- Closes the underside of a robot forearm's motor bay: it keeps spatter off two small servos and carries the slack of a 26 mm torch cable.
- The bay lies between two cast walls, 100 mm apart, left rough.
- Four steel bushes come through the walls, two a side, and end 48 mm from the mid-plane. An M3 screw reaches 3 mm out of each. Datum: the elbow-side pair; the other pair is 99 mm nearer the wrist.
- From 27 mm behind the datum the bay narrows, to 77 mm wide at 58 mm and a round end at about 76 mm.
- The cable hangs to about 24 mm below the line of the bushes.
- Fast swinging with the arm; hot spatter from below.
- 400 a year; removable from below.

Spatter and a rubbing cable call for steel. I cut the tray from 3 mm S235 by laser, bend up two sides and powder-coat it; a moulding tool would gain nothing here.

The cast walls are rough and vary, so the tray must not lean on them. It is 96 mm wide outside, which leaves 2 mm a side, and it hangs only on the bushes. Its flanges meet the bush ends and are tapped M3. The 3 mm of sheet takes exactly the thread that reaches out, so no nuts have to be held inside the bay.

The floor's upper face lies 27 mm below the bushes, just under the cable. The flanges are 135 mm long and rise about 11 mm above the screw line. Beyond them the floor runs on by 30 mm towards the wrist and by 53 mm towards the elbow. There it tapers to a nose 28 mm wide, to follow the narrowing bay. The outer corners are rounded, for the cable's sake.

The part in build123d (millimetres):

```python
"""Motor guard. x runs towards the wrist and z up, square to the floor; y = 0 is the mid-plane.
The origin lies on the floor's underside, at the flanges' elbow end: the datum, the elbow-side pair of bushes, is at x = 18, z = 30."""

import math
from dataclasses import dataclass, replace
from build123d import *

UP, DOWN, FRONT, BACK, LEFT, RIGHT = (Vector(v) for v in ((0, 0, 1), (0, 0, -1), (1, 0, 0), (-1, 0, 0), (0, 1, 0), (0, -1, 0)))
STOCK = 3  # machining stock on castings
LEAD_IN = 0.5  # chamfer on seats, spigots and shaft ends
DRILL_POINT = 140
PITCH = {3: 0.5, 4: 0.7, 5: 0.8, 6: 1, 8: 1.25, 10: 1.5, 12: 1.75, 16: 2}
CLEARANCE = {3: 3.4, 4: 4.5, 5: 5.5, 6: 6.6, 8: 9, 10: 11, 12: 13.5}
CAP_HEAD = {3: (5.5, 2.5), 4: (7, 3), 5: (8.5, 4), 6: (10, 5), 8: (13, 6), 10: (16, 8), 12: (18, 10)}  # ISO 4762: across, key


def facing(way, x=0, y=0, z=0):
    """The plane through a point that looks along way."""
    return Plane(origin=(x, y, z), x_dir=LEFT if abs(way.X) > 0.9 else FRONT - way * way.X, z_dir=way)


def side(y):
    """A sketch plane for side outlines (x, z), looking to the robot's right."""
    return facing(RIGHT, y=y)


def on(plane, spots):
    return tuple(plane.from_local_coords(tuple(s[:2])) for s in spots)


def moved(place, point):
    return (place * Pos(point)).position


def turned_way(place, way):
    return moved(place, way) - place.position


def corners(points):
    """Each corner (x, y, radius) of a closed polygon as the start, middle and end of its arc."""
    for before, here, after in zip([points[-1], *points[:-1]], points, [*points[1:], points[0]]):
        p, r = Vector(here[:2]), here[2] if len(here) > 2 else 0
        a, b = (Vector(before[:2]) - p).normalized(), (Vector(after[:2]) - p).normalized()
        half = math.radians(a.get_angle(b)) / 2
        yield (p + a * (r / math.tan(half)), p + (a + b).normalized() * (r / math.sin(half) - r), p + b * (r / math.tan(half))) if r else (p, p, p)


def outline(points, plane=Plane.XY):
    """A sketch of a closed polygon whose corners (x, y, radius) may be round."""
    arcs, edges = list(corners(list(points))), []
    for (a, middle, b), (following, _, _) in zip(arcs, arcs[1:] + arcs[:1]):
        if (a - b).length > 1e-6:
            edges.append(Edge.make_three_point_arc(a, middle, b))
        if (b - following).length > 1e-6:
            edges.append(Edge.make_line(b, following))
    return plane * Face(Wire(edges))


def oblong(x0, x1, y0, y1, r=0):
    return [(x0, y0, r), (x1, y0, r), (x1, y1, r), (x0, y1, r)]


def both_sides(half):
    """An outline from its half on +y."""
    return [(x, -y, *r) for x, y, *r in half if y] + list(half)[::-1]


def spun(profile, plane=Plane.XY):
    """The solid of a profile (r, z, radius) about the plane's normal."""
    return plane * Solid.revolve(outline(profile, Plane.XZ), 360, Axis.Z)


def tilted(shape, angle):
    a = math.radians(angle)
    return [(x * math.cos(a) - y * math.sin(a), x * math.sin(a) + y * math.cos(a), *r) for x, y, *r in shape]


@dataclass(frozen=True)
class Cut:
    """A machined feature that opens toward way: drill, ream, tap, seat (round, flat floor), lead-in, face, pocket or notch.
    A back face looks the other way, and is cut through the bore that it surrounds."""
    kind: str
    name: str
    way: Vector
    spots: tuple  # the mouths' middles; for a face or pocket, the origin of its outline
    d: float = 0
    depth: float = 0
    through: bool = False
    cored: float = 0  # diameter that is open before the cut
    island: float = 0  # diameter that stays standing in a seat
    fit: bool = False  # an H7 seat with a lead-in
    reach: float = 0  # how far the work stands above the mouth, close by
    shape: tuple = ()
    pitch: float = 0
    point: float = DRILL_POINT
    bearings: tuple = ()  # the way each notch opens

    @property
    def lead(self):
        return self.pitch or PITCH[self.d]

    @property
    def tap_drill(self):
        return round(self.d - self.lead + 0.001, 1)

    @property
    def drilled(self):
        """Full-diameter depth of a blind tapped hole's drill."""
        return self.depth + 3 * self.lead

    def solids(self):
        planes = [facing(self.way, *s) for s in self.spots]
        if self.shape:
            return [Solid.extrude(outline(self.shape, p), self.way * -self.depth) for p in planes]
        if self.bearings:
            return [Solid.extrude(outline(tilted(oblong(-self.d / 2, 2.5 * self.d, -self.d / 2, self.d / 2, self.d / 2), a), p), self.way * -self.depth) for p, a in zip(planes, self.bearings)]
        if self.island:
            return [spun(oblong(self.island / 2, self.d / 2, -self.depth, 0), p) for p in planes]
        r, point = self.d / 2, math.tan(math.radians(90 - self.point / 2))
        mouth = [(r + LEAD_IN, 0), (r, -LEAD_IN)] if self.fit else [(r, 0)]
        if self.through or self.kind in ("seat", "back face"):
            floor = [(0, -self.depth)]
        elif self.kind == "drill":
            floor = [(0, -self.depth - r * point)]
        else:
            core, deep = (self.tap_drill / 2, self.drilled) if self.kind == "tap" else (r - 0.1, self.depth + 2)
            floor = [(core, -self.depth), (core, -deep), (0, -deep - core * point)]
        return [spun([(0, 0), *mouth, (r, -self.depth), *floor], p) for p in planes]

    def threads(self):
        return [{"male": False, "d": self.d, "pitch": self.lead, "from": s, "to": s - self.way * self.depth} for s in self.spots]


def spots_of(spots):
    return (Vector(spots),) if isinstance(spots, Vector) or isinstance(spots[0], (int, float)) else tuple(Vector(s) for s in spots)


def seat(name, way, spots, d, depth, **more):
    return Cut("seat", name, way, spots_of(spots), d, depth, **more)


def drill(name, way, spots, d, depth, through=True, **more):
    return Cut("drill", name, way, spots_of(spots), d, depth, through, **more)


def tap(name, way, spots, d, depth, **more):
    return Cut("tap", name, way, spots_of(spots), d, depth, **more)


def spot_face(name, way, spots, d, depth=STOCK + 1, **more):
    """Round flat faces through the spots."""
    return seat(name, way, [s + way * depth for s in spots_of(spots)], d, depth, **more)


@dataclass(frozen=True)
class Bolts:
    """A set of socket screws whose heads bear at seats and look along way; grip is what they clamp."""
    name: str
    d: int
    length: int
    grip: float
    way: Vector
    seats: tuple

    def within(self, place):
        """The same set in the coordinates of a piece that stands at place."""
        return self.placed(place.inverse())

    def placed(self, place):
        return replace(self, way=turned_way(place, self.way), seats=tuple(moved(place, s) for s in self.seats))

    def at(self, depth):
        return tuple(s - self.way * depth for s in self.seats)

    def clear(self, back=False, **more):
        return drill(f"{self.name} holes", -self.way if back else self.way, self.at(self.grip * back), CLEARANCE[self.d], self.grip, **more)

    def sunk(self, depth, **more):
        return spot_face(f"{self.name} counterbores", self.way, self.seats, math.ceil(CAP_HEAD[self.d][0] + 1), depth, **more)

    def notched(self, depth, bearings):
        return Cut("notch", f"{self.name} notches", self.way, self.at(-depth), 10, depth, bearings=tuple(bearings))

    def tapped(self, through=0, **more):
        depth = through or math.ceil(self.length - self.grip + 1.5 * PITCH[self.d])
        return tap(f"{self.name} threads", self.way, self.at(self.grip), self.d, depth, through=bool(through), **more)

    def holes(self, place, d=None):
        """The clearance holes (x, y, diameter) in a sheet that lies at place."""
        return [(round(s.X, 3), round(s.Y, 3), d or CLEARANCE[self.d]) for s in self.within(place).seats]


BAY_GAP = 50
POCKET_Y = 64
GUARD_THICK, GUARD_LENGTH, GUARD_HIGH = 3, 135, 34  # the tray under the motor bay, and its flanges
GUARD_Y = BAY_GAP - 2
GUARD_SEAT_Y = POCKET_Y - 1
GUARD_COLLAR = (9, 2)
GUARD_AT = Pos(385, 0, -46) * Rot(0, -7, 0)
GUARD_BOLTS = {way.Y: Bolts("motor guard", 3, 20, GUARD_SEAT_Y + GUARD_COLLAR[1] - GUARD_Y, way, on(side(way.Y * (GUARD_SEAT_Y + GUARD_COLLAR[1])), [(18, 30), (GUARD_LENGTH - 18, 30)])).placed(GUARD_AT)
               for way in (LEFT, RIGHT)}


@dataclass(frozen=True)
class Flange:
    """A flange, bent square on the edge from corner number edge to the next. Its shape is (along that edge, beyond the bend); way is 1 up, -1 down."""
    edge: int
    way: int
    shape: tuple
    holes: tuple = ()
    tapped: tuple = ()


@dataclass(frozen=True)
class Sheet:
    """An outline that runs anticlockwise. A hole is (x, y, diameter) or an outline; tapped holes are (x, y, thread)."""
    thick: float
    shape: tuple
    holes: tuple = ()
    tapped: tuple = ()
    flanges: tuple = ()
    drilled: tuple = ()  # holes too small or too close in size for the laser

    @property
    def radius(self):
        return 1.25 * self.thick

    def edge(self, flange):
        """Where the flange's edge starts, its direction, the way out of the face, and its length."""
        a, b = Vector(self.shape[flange.edge][:2]), Vector(self.shape[(flange.edge + 1) % len(self.shape)][:2])
        along = (b - a).normalized()
        return a, along, along.cross(UP), (b - a).length

    def flange_plane(self, flange):
        """The face of the flange that its thickness grows from."""
        a, along, out, _ = self.edge(flange)
        if flange.way > 0:
            return Plane(a + out * self.radius + UP * (self.thick + self.radius), along, out)
        return Plane(a + out * (self.radius + self.thick) - UP * self.radius, along, -out)


def pierced(shape, holes, plane=Plane.XY):
    """A sketch of an outline with its holes."""
    inner = [outline(h).outer_wire() if isinstance(h[0], tuple) else Wire.make_circle(h[2] / 2, Plane((h[0], h[1], 0))) for h in holes]
    return plane * Face(outline(shape).outer_wire(), inner)


GUARD_BEND = 1.25 * GUARD_THICK
GUARD_HALF = GUARD_Y - GUARD_THICK - GUARD_BEND
GUARD_SHEET = Sheet(GUARD_THICK, both_sides([(-53, 14, 10), (-33, GUARD_HALF - 6, 20), (0, GUARD_HALF - 3), (0, GUARD_HALF), (GUARD_LENGTH, GUARD_HALF), (GUARD_LENGTH, GUARD_HALF - 3), (GUARD_LENGTH + 30, GUARD_HALF - 3, 12)]),
                    flanges=[Flange(edge, 1, [(0, GUARD_HIGH, 4), (GUARD_LENGTH, GUARD_HIGH, 4)], tapped=[(x, z - GUARD_THICK - GUARD_BEND, 3) for x, _, z in GUARD_BOLTS[1].within(GUARD_AT).seats]) for edge in (3, 9)])
sheet = GUARD_SHEET

with BuildPart() as part:
    extrude(pierced(sheet.shape, [*sheet.holes, *sheet.tapped, *sheet.drilled]), sheet.thick, dir=UP)
    for flange in sheet.flanges:
        a, along, out, length = sheet.edge(flange)
        hinge = a + UP * (sheet.thick + sheet.radius if flange.way > 0 else -sheet.radius)
        revolve(outline(oblong(0, length, 0, sheet.thick), Plane(a, along, out)), Axis(hinge, along * -flange.way), 90)
        plane = sheet.flange_plane(flange)
        extrude(pierced([(0, 0), *flange.shape, (length, 0)], [*flange.holes, *flange.tapped], plane), sheet.thick, dir=plane.z_dir)

result = part.part
```
